Design the rotating housing of a brushless outrunner motor for a quadcopter; 20,000 are needed a year. Heights are from the face on which the motor stands. The housing carries a steel ring of 26.38 mm outside diameter from z 5.5 to 13.5, with magnets inside it, and sits on a shaft whose seat is 5.53 mm in diameter, above a 7 mm collar with its top at z 15.4. The propeller's hub, 12.6 mm across, rests on it at z 19. Copper coils reach up to z 14.7 within a radius of 10 mm and need cooling air, and motor leads pass below z 4.5. It passes on 0.22 N m at 30,000 rpm, can reach 44,000 rpm unloaded, and takes knocks in crashes.

At these speeds everything round must share one axis. The ring's bore, the shaft's seat and the barrel are therefore turned in one chucking, from 7075 bar, which is light and strong. The crown follows in a second chucking, and the windows are milled.

The ring's bore is 26.4 mm, which leaves 0.02 mm for the bond, with a 0.2 mm lead-in. It ends at a step at z 13.5, against which the ring is pushed. The barrel bulges to 29 mm at mid height, so the wall round the steel ring is up to 1.3 mm thick.

The shaft presses into a 5.5 mm bore until its collar meets the hub's underside at z 15.4, which sets the housing's height and takes the clamp of the propeller's nut. Five forked spokes, with legs 1 mm wide, join hub and rim. The windows between them let air through to the coils. The spokes' underside is at z 15.4, 0.7 mm over the copper. Toward the hub they grow deeper, up to the flat seat at z 19 that the propeller is clamped on.

CAD program (build123d, mm):

```python
"""Bell."""

import math
from build123d import *

STATOR_D = 22
AIR_GAP = 0.2
MAGNET_T = 1
RING_T = 1
RING_H = 8
RING_Z = 5.5
RING_LEAD_IN = 0.2
RING_BORE = STATOR_D + 2 * (AIR_GAP + MAGNET_T)
BELL_BORE = RING_BORE + 2 * RING_T
BELL_D, BELL_LIP_D, BELL_RIM_D, BELL_Z, BELL_WAIST_Z, BELL_RIM_Z = 29, 27.4, 27.6, 5, 11, 16.6
BELL_STEP_D, BELL_CEILING_Z, BELL_HUB_D, BELL_CROWN_Z, BELL_TOP_Z, BELL_SEAT_D = 23.6, 15.4, 11, 18.5, 19, 5.5
SPOKE_PAIRS, SPOKE_FORK, SPOKE_W, SPOKE_ROOT_R, BELL_WINDOW_R, BELL_WINDOW_CORNER = 5, 21, 1, 5.6, (6.2, 12.8), 0.8
NICK_W, NICK_R, NICK_DEEP = 1.5, 13.7, 0.7  # at each spoke's end


def polar(radius, angle):
    return radius * math.cos(math.radians(angle)), radius * math.sin(math.radians(angle))


def bell_windows():
    """The openings between five forked spokes."""
    with BuildSketch() as windows:
        Circle(BELL_WINDOW_R[1])
        Circle(BELL_WINDOW_R[0], mode=Mode.SUBTRACT)
        for k in range(SPOKE_PAIRS):
            root = polar(SPOKE_ROOT_R, k * 360 / SPOKE_PAIRS)
            for fork in (-SPOKE_FORK, SPOKE_FORK):
                end = polar(BELL_RIM_D / 2, k * 360 / SPOKE_PAIRS + fork)
                SlotCenterPoint(tuple((a + b) / 2 for a, b in zip(root, end)), end, SPOKE_W, mode=Mode.SUBTRACT)
        fillet(windows.vertices(), BELL_WINDOW_CORNER)
    return windows.sketch


lip, waist, rim = (BELL_LIP_D / 2, BELL_Z), (BELL_D / 2, BELL_WAIST_Z), (BELL_RIM_D / 2, BELL_RIM_Z)
with BuildPart() as bell:
    with BuildSketch(Plane.XZ):
        with BuildLine():
            ThreePointArc(lip, waist, rim)
            Polyline(rim, (BELL_HUB_D / 2 + 0.7, BELL_CROWN_Z), (BELL_HUB_D / 2, BELL_TOP_Z), (BELL_SEAT_D / 2, BELL_TOP_Z), (BELL_SEAT_D / 2, BELL_CEILING_Z), (BELL_STEP_D / 2, BELL_CEILING_Z),
                     (BELL_STEP_D / 2, RING_Z + RING_H), (BELL_BORE / 2, RING_Z + RING_H), (BELL_BORE / 2, BELL_Z + RING_LEAD_IN), (BELL_BORE / 2 + RING_LEAD_IN, BELL_Z), lip)
        make_face()
    revolve(axis=Axis.Z)
    extrude(bell_windows(), BELL_TOP_Z, mode=Mode.SUBTRACT)
    for fork in (-SPOKE_FORK, SPOKE_FORK):
        with Locations((0, 0, BELL_RIM_Z - NICK_DEEP)), PolarLocations(NICK_R, SPOKE_PAIRS, fork):
            Cylinder(NICK_W / 2, 3, align=(Align.CENTER, Align.CENTER, Align.MIN), mode=Mode.SUBTRACT)

result = bell.part
```
